At the tail of a foam drone a pusher motor needs something firm to be screwed to. The foam has a slot on each side of an opening 34 mm wide; measured from the motor's axis, the slots run from 17 to 26 mm outward and 16.5 mm up and down, and can be made to suit the thickness. The motor comes on a metal cross with four M3 holes on a 24 mm square, which bolts flat against this part. Four screw heads, 5.7 mm in diameter and 1.65 mm high, stand out of the cross, 9.5 mm to each side and 8 mm above and below the axis. Three motor leads of 2.2 mm pass 14.5 mm to one side, and their 5.5 mm plugs must be able to follow. Thrust is about 14 N and torque 0.22 N m. Some cooling air should get through. We build 6,000 a year.

Thrust of 14 N is small, but foam cannot hold a bolt, so the part spreads the load. Laser-cut birch plywood, 3 mm thick and 52 × 33 mm, fills both slots. It bears on 2 × 9 × 33 = 594 mm² of foam, at only 0.02 MPa. The torque asks more: 220 N mm over the 43 mm between the middles of the slots puts 5.1 N on an edge of 9 × 3 mm at each side, or 0.19 MPa, which can crush light foam. So the part is glued into the slots on both faces, where the torque shears 1188 mm² at only about 0.01 MPa.

Four 3.2 mm holes match the cross. The middle is cut out in the shape of a plus. The level opening, 34 × 8 mm, clears the two side screw heads and the leads, lets their plugs through and passes air. The upright one, 23 × 6.5 mm, clears the heads above and below. They are 1.65 mm high, so they disappear within the 3 mm and the cross lies flat.

The weakest section is the middle, where the upright opening leaves 10 mm of wood. With 7 N a side on a 9.5 mm lever it would see about 4 MPa even without the cross's help, so the thickness serves stiffness more than strength.

The model, in CadQuery:

```python
"""Firewall."""

import cadquery as cq

CROSS_PITCH = 24
FIREWALL = (52, 33, 3)
FIREWALL_WAY = 17


def cross_holes():
    return [(x * CROSS_PITCH / 2, y * CROSS_PITCH / 2) for x in (1, -1) for y in (1, -1)]


# screw heads, phase leads and air
way = (
    cq.Workplane("XY")
    .box(2 * FIREWALL_WAY, 8, FIREWALL[2], centered=(True, True, False))
    .edges("|Z")
    .fillet(1.5)
)
slot = cq.Workplane("XY").slot2D(23, 6.5, 90).extrude(FIREWALL[2])
holes = cq.Workplane("XY").pushPoints(cross_holes()).circle(1.6).extrude(FIREWALL[2])

wall = (
    cq.Workplane("XY")
    .box(*FIREWALL, centered=(True, True, False))
    .edges("|Z")
    .fillet(1.5)
    .cut(way)
    .cut(slot)
    .cut(holes)
)

result = wall
```
